At each side of a terminal block's back, the wires of ten rows must be kept apart by row. The part that does this also covers the edge of the steel back. Datum: middle of the steel's rear face; x outward, y up, z forward, in mm.
- Steel: 142.2 wide, 170 high, 1.9 thick, flanges to z 21. M4 threads 4 long, flush with the rear face, at (54, ±50).
- Jacks or sockets at (51.5, ±75), up to 11.6 across corners; they must clamp on steel only.
- Rows every 17, centred within 0.5 of the datum. Wires are 1.3 over insulation, laid in singly, and mustn't fall out.
- Wire holes in the block's side, at x 70.3, end at z 31.9 and stay open.
- A top cover, underside at y 86, ends at z 9.2. Its tab, x 45 to 55, top at y 85.2, reaches back to z 6.7 and must be held down.
- Space for a label 8 × 66 on the rear.
- The block weighs 2.08 kg and is gripped by this part when it is lifted off its frame.
- x at most 85. 40,000 a year; one part for both sides. V-0 plastic if plastic.

A comb with a cover wall is a moulding job. The loads are those of wires and, when the block is lifted, its weight of 20 N. Even if one piece takes it all, that is 10 N a screw, or 1.3 MPa on the edge of a hole in the 2 mm wall, so ABS V0 will do. The comb is symmetrical about mid-height; turned half round, the same piece serves the other side.

Ten slots lie between stems 3.4 mm thick. Bars close them except for gaps of 1.8 mm, which let one 1.3 mm wire in but not two together. The bars stand 9 to 13 mm behind the steel, and a gusset and a brace stiffen each stem. Rounded bar corners spare the insulation.

The side wall stops at z 31, just short of the last wire hole. The end wall lies over the cover's tab and holds it without a screw. Two 4.5 mm holes take the M4 screws. Holes of 12.4 mm clear the jacks, so no plastic lies under their heads to creep. The label lies in a recess 0.4 mm deep.

The mould parts at the rear face, and its core rises along the comb to form the front of the bars. It needs no slides.

The part in FreeCAD (millimetres):

```python
"""Fanning strip."""

from math import hypot, radians, tan
import FreeCAD as App
import Part
from FreeCAD import Vector

ROWS = 10
ROW_PITCH = 17
DRAFT = 0.6
WALL = 1.5
PLAY = 0.2
LEAN = tan(radians(DRAFT))
FAN_DRAFT = 0.5
FAN_LEAN = tan(radians(FAN_DRAFT))
REAR_Y = 111
SIDE_X = 70.3
FAN_H, FAN_IN, FAN_OUT, FAN_T, FAN_D = 174, 38.5, SIDE_X + 3, 2, 31
BAR_X, BAR_W, BAR_D, COMB_D, COMB_GAP, BAR_R = 74, 3, 4, 13, 1.8, 0.8
STEM_H, GUSSET_X, GUSSET_TIP = 3.4, 64, 1.2
LABEL_X, LABEL, LABEL_DEPTH = 45, (9, 68), 0.4
MOUNT_Y = 120
SCREW_HOLE = 4.5
SCREW_AT = (54, 50)
JACK_AT = (51.5, 75)
JACK_HOLE = 12.4


def drafted_box(x, y, start, height, lean):
    """Box on the x and y ranges at z = start, narrowing over its signed height."""
    inset = abs(height) * lean
    low, high = (0, inset) if height > 0 else (inset, 0)
    bottom, top = sorted((start, start + height))
    # a wedge narrows along its y axis, so it is built lying down
    wedge = Part.makeWedge(
        x[0] + low, bottom, -y[1] + low, -y[1] + high, x[0] + high,
        x[1] - low, top, -y[0] - low, -y[0] - high, x[1] - high,
    )
    return wedge.rotated(Vector(0, 0, 0), Vector(1, 0, 0), 90)


def prism(points, direction):
    """Extrude the closed polygon through the points."""
    points = [Vector(*p) for p in points]
    return Part.Face(Part.makePolygon(points + points[:1])).extrude(direction)


strip = drafted_box((FAN_IN, FAN_OUT), (-FAN_H / 2, FAN_H / 2), -FAN_T, FAN_T + FAN_D, FAN_LEAN)
# the cavity is widest at its open front
flare = FAN_D * FAN_LEAN
cavity_x = FAN_OUT - FAN_T + flare
cavity_y = FAN_H / 2 - WALL + flare
cavity = drafted_box((-cavity_x, cavity_x), (-cavity_y, cavity_y), FAN_D, -FAN_D, FAN_LEAN)
strip = strip.cut(cavity)
corner = Vector(FAN_OUT - FAN_T, 0, 0)
inner_edge = min(strip.Edges, key=lambda e: e.CenterOfMass.distanceToPoint(corner))
strip = strip.makeFillet(FAN_T / 2, [inner_edge])

# the end walls leave room for the top cover
cover_z = MOUNT_Y - REAR_Y
cover_x = SIDE_X + PLAY
cover = prism(
    [
        (0, -FAN_H, cover_z),
        (cover_x, -FAN_H, cover_z),
        (cover_x + flare, -FAN_H, cover_z + FAN_D),
        (0, -FAN_H, cover_z + FAN_D),
    ],
    Vector(0, 2 * FAN_H, 0),
)
strip = strip.cut(cover)

# comb: a bar between each two rows, on a stem that a gusset and a brace stiffen
knee = BAR_D - COMB_D
gaps = [ROW_PITCH * (k - (ROWS - 1) / 2) for k in range(ROWS)]
bar_starts = [-FAN_H / 2] + [y + COMB_GAP / 2 for y in gaps]
bar_ends = [y - COMB_GAP / 2 for y in gaps] + [FAN_H / 2]
bars = [
    drafted_box((BAR_X, BAR_X + BAR_W), ends, knee, -BAR_D, LEAN)
    for ends in zip(bar_starts, bar_ends)
]

# the bar corners at the gaps are rounded by quarter cones with upright axes
left, right = BAR_X + BAR_R, BAR_X + BAR_W - BAR_R
corners, rounds = [], []
for y in gaps:
    for side, x, angle in ((-1, right, 0), (-1, left, 90), (1, left, 180), (1, right, 270)):
        center = Vector(x, y + side * (COMB_GAP / 2 + BAR_R), -COMB_D)
        block = Part.makeBox(2 * BAR_R, 2 * BAR_R, BAR_D, center)
        cone = Part.makeCone(BAR_R - BAR_D * LEAN, BAR_R, BAR_D, center, Vector(0, 0, 1), 90)
        corners.append(block.rotated(center, Vector(0, 0, 1), angle))
        rounds.append(cone.rotated(center, Vector(0, 0, 1), angle))
comb = Part.makeCompound(bars).cut(Part.makeCompound(corners))
comb = comb.multiFuse(rounds).removeSplitter()

gusset = [(GUSSET_X, -FAN_T), (BAR_X - 0.2, -COMB_D), (BAR_X + 0.1, -COMB_D), (BAR_X + 0.1, knee), (BAR_X, knee), (FAN_OUT, -FAN_T)]
brace = [(FAN_OUT, -FAN_T), (BAR_X, knee), (BAR_X + BAR_W, knee)]
tip_x = GUSSET_X - 1
ribs = []
for outline, start, end in ((gusset, -FAN_T, -COMB_D), (brace, knee, -FAN_T)):
    h = STEM_H / 2 + (start + FAN_T) * LEAN
    h_end = h - abs(end - start) * LEAN
    rib = prism(
        [(tip_x, -h, start), (tip_x, h, start), (tip_x, h_end, end), (tip_x, -h_end, end)],
        Vector(FAN_H, 0, 0),
    )
    side = prism([(x, -STEM_H, z) for x, z in outline], Vector(0, 2 * STEM_H, 0))
    ribs.append(rib.common(side))

# the gusset thins towards its tip
slope = (STEM_H - GUSSET_TIP) / 2 / (FAN_OUT - FAN_T - tip_x)
tip = GUSSET_TIP / 2
tip_end = tip - (COMB_D - FAN_T) * LEAN * hypot(1, slope)
flank = prism(
    [
        (tip_x, -3 * STEM_H, -FAN_T),
        (tip_x, tip, -FAN_T),
        (tip_x, tip_end, -COMB_D),
        (tip_x, -3 * STEM_H, -COMB_D),
    ],
    Vector(1, slope, 0) * (BAR_X + BAR_W - tip_x),
)
thinned = ribs[0].common(flank).common(flank.mirror(Vector(0, 0, 0), Vector(0, 1, 0)))
stem = thinned.fuse(ribs[1]).removeSplitter()

stem_ys = [y + ROW_PITCH / 2 for y in gaps[:-1]] + [side * (FAN_H - STEM_H) / 2 for side in (-1, 1)]
stems = [stem.translated(Vector(0, y, 0)) for y in stem_ys]
strip = strip.multiFuse(comb.Solids + stems).removeSplitter()

label = Part.makeBox(LABEL[0], LABEL[1], LABEL_DEPTH, Vector(LABEL_X - LABEL[0] / 2, -LABEL[1] / 2, -FAN_T))
holes = [
    Part.makeCylinder(diameter / 2, FAN_T, Vector(x, side * y, -FAN_T))
    for (x, y), diameter in ((SCREW_AT, SCREW_HOLE), (JACK_AT, JACK_HOLE))
    for side in (-1, 1)
]

result = strip.cut(label).cut(Part.makeCompound(holes)).removeSplitter()
Part.show(result)
```
